- Cross member in the base of a warehouse robot. It ties together the two front feet of a tall mast.
- Datum: top of the floor plate, on the robot's centre line.
- It stands on the floor plate between two foot ribs, 20 thick and 120 high, whose inner ends are 278 to each side.
- A sheet cover lies on its front, 3 ahead of the ribs' middle, with two M5 screws 100 to each side and 96 up.
- An M8 × 1 proximity switch sits 267 to the left and 96 up, and looks forward at the lift carriage.
- Power leads up to 12 thick pass 100 to 250 to the left, 20 to 50 up. A bundle of control leads passes 50 to 80 to the right, 40 to 70 up. The right wheel motor's two leads, 11 and 6 thick, pass 181 and 102 to the right, 60 up.
- The lift's gear, 114 across, turns behind the cross member, 227 to 252 to the right. Its axle is 60 up, and its teeth come to 9 behind the ribs' middle.
- A sideways pull on the mast presses one foot down and lifts the other with 1.2 kN, 369 from the centre.
- Dry indoor store; 300 a year.

The part must stiffen the frame across 556 mm and still let cables through. A flat S235 plate, 10 thick and 108 high, does both. It is laser cut, then drilled and tapped in a jig, and welded to the floor and both ribs.

Two windows, 62 high, start 10 above the floor. They run from 30 to 266 on the left and from 30 to 250 on the right, and take all these leads. A 60 wide post stays between them. The plate's back clears the lift's gear by 2, so nothing may stand out from it there. The right window opens on the gear's teeth, so its leads must be tied down clear of them.

Above the windows a strip 36 high remains. It holds the M5 threads for the cover and the M8 hole for the switch, all at 96.

The foot's 1.2 kN acts 91 outside the web's end: 110 N m. The strips' middles are 85 apart, so each carries 1.3 kN. That is 13 MPa in the smaller one, 10 × 10, before counting any help from the floor plate. The shear of 2 × 110/0.556 = 400 N bends the upper strip over the 236 long window with 22 MPa.

The part in OpenSCAD (millimetres):

```openscad
// Mast web. z = 0 is the ground, 40 under the top of the floor plate; x = 0 is the web's front face, with x to the rear and y to the right.

$fn = 96;

PLATE = 10;
FLOOR_Z = 30;
FLOOR_TOP = FLOOR_Z + PLATE;
SPINE_Y = 278;
MAST_WEB_TOP = 148;
FOOT_SCREWS = [[-100, 136], [100, 136]];
HOME_SWITCH = [-267, 136];

module box_of(u0, u1, v0, v1, r = 0) {
    offset(r = r) offset(delta = -r)
        translate([u0, v0]) square([u1 - u0, v1 - v0]);
}

module holes(d, points) {
    for (p = points) translate(p) circle(d = d);
}

// The web's outline in y and z, extruded along x
rotate([90, 0, 90])
linear_extrude(height = PLATE)
difference() {
    box_of(-SPINE_Y, SPINE_Y, FLOOR_TOP, MAST_WEB_TOP);
    for (y = [[-266, -30], [30, 250]])
        box_of(y[0], y[1], FLOOR_TOP + 10, 112, 10);
    holes(5, FOOT_SCREWS);
    holes(8, [HOME_SWITCH]);
}
```
